Please design the fixed half of a lifting door's hinge; each instrument has two, so 600 a year. The hinge axis is the datum, with distances in mm.
- Hinge pin: a shoulder screw with an M5 thread 9.5 long, which enters sideways. The door's lever turns on it, right beside this part.
- Steel roof plate, 2 thick, welded to it: top face 77 below the axis. It is cut away ahead of a line 8 behind the axis, where the lever swings. It may be slotted. A beam lies against its underside from 10 to 50 behind the axis.
- Outer cover: a slot from 11.5 ahead of the axis to 11.5 behind. Further back the cover's underside falls, to 12 below the axis at 40 behind.
- Load: 50 N from a gas spring and 40 N from a hand, the latter also sideways.

The pin sits over a gap in the roof, so the lug has to lean forward from a foot that begins 12 behind the axis. A flat plate does this with no bend: S235, 5 mm, laser-cut, tapped M5 for the pin and welded down.

The foot is 48 long. A sideways hand load gives 40 x 77 / (48 x 5² / 6) = 15 MPa there, so the plate is ample, and its thickness serves the thread.

The head is 18 wide with a 9 radius, which leaves 2.5 on either side in the cover's slot. Behind it the top edge drops to 24 below the axis, well under the cover.

A tab 20 long enters a slot in the roof and sets the lug's place before welding. It is 1.8 deep, so it stops short of the beam under the 2 mm sheet.

CAD program (build123d, mm):

```python
"""Hinge lug."""

from math import radians, sin, tan
from build123d import *

T = 2
ROOF_Z = 606
PLATE_T = 5
HINGE = (17, 685)
LUG_TAB = (26, 46)
Z = Vector(0, 0, 1)
CUT = Mode.SUBTRACT


def path(points, radii, close=False):
    """Straight runs with a bend of the given radius at each corner."""
    edges, ends = [], []
    for k, (p, r) in enumerate(zip(points, radii)):
        a, b = (points[k - 1] - p).normalized(), (points[(k + 1) % len(points)] - p).normalized()
        if r <= 0 or not close and k in (0, len(points) - 1):
            ends.append((p, p))
            continue
        half = radians(a.get_angle(b)) / 2
        ends.append((p + a * (r / tan(half)), p + b * (r / tan(half))))
        edges.append(Edge.make_three_point_arc(ends[-1][0], p + (a + b).normalized() * (r / sin(half) - r), ends[-1][1]))
    runs = zip(ends, ends[1:] + ends[:1] * close)
    return Wire(edges + [Edge.make_line(a[1], b[0]) for a, b in runs if (a[1] - b[0]).length > 1e-6])


def outline(corners, inset=0):
    """A face from corners (u, v) or (u, v, radius), drawn in by inset."""
    if sum(a[0] * b[1] - a[1] * b[0] for a, b in zip(corners, corners[1:] + corners[:1])) < 0:
        corners = corners[::-1]
    given, points, radii = [Vector(c[0], c[1]) for c in corners], [], []
    for k, (p, c) in enumerate(zip(given, corners)):
        a, b = (p - given[k - 1]).normalized(), (given[(k + 1) % len(given)] - p).normalized()
        points.append(p + Z.cross(a + b) * (inset / (1 + a.dot(b))))
        radii.append(c[2] - inset * (1 if a.cross(b).Z > 0 else -1) if c[2:] else 0)
    return Face(path(points, radii, close=True))


def prism(corners, start, end, plane=Plane.XY, mode=Mode.ADD, inset=0, taper=0):
    face = plane.offset(start).location * outline(corners, inset)
    extrude(face, abs(end - start), plane.z_dir * (1 if end > start else -1), taper=taper, mode=mode)


def rods(places, d, start, end, plane=Plane.XY, mode=Mode.ADD):
    add([Solid.make_cylinder(d / 2, abs(end - start), Plane(plane.from_local_coords((u, v, min(start, end))), z_dir=plane.z_dir)) for u, v in places], mode=mode)


def holes(places, d, start, end, plane=Plane.XY):
    rods(places, d, start, end, plane, CUT)


O = [(0, 0)]

foot = ROOF_Z + T - HINGE[1]
tab = [(LUG_TAB[0], foot), (LUG_TAB[0], foot - T + 0.2), (LUG_TAB[1], foot - T + 0.2), (LUG_TAB[1], foot)]  # locates it in the roof
with BuildPart() as p:
    prism([(-9, 9, 9), (-9, -12, 10), (12, foot), *tab, (60, foot), (40, -24, 8), (9, -16, 4), (9, 9, 9)], 0, PLATE_T)
    holes(O, 5, 0, PLATE_T)

result = p.part
```
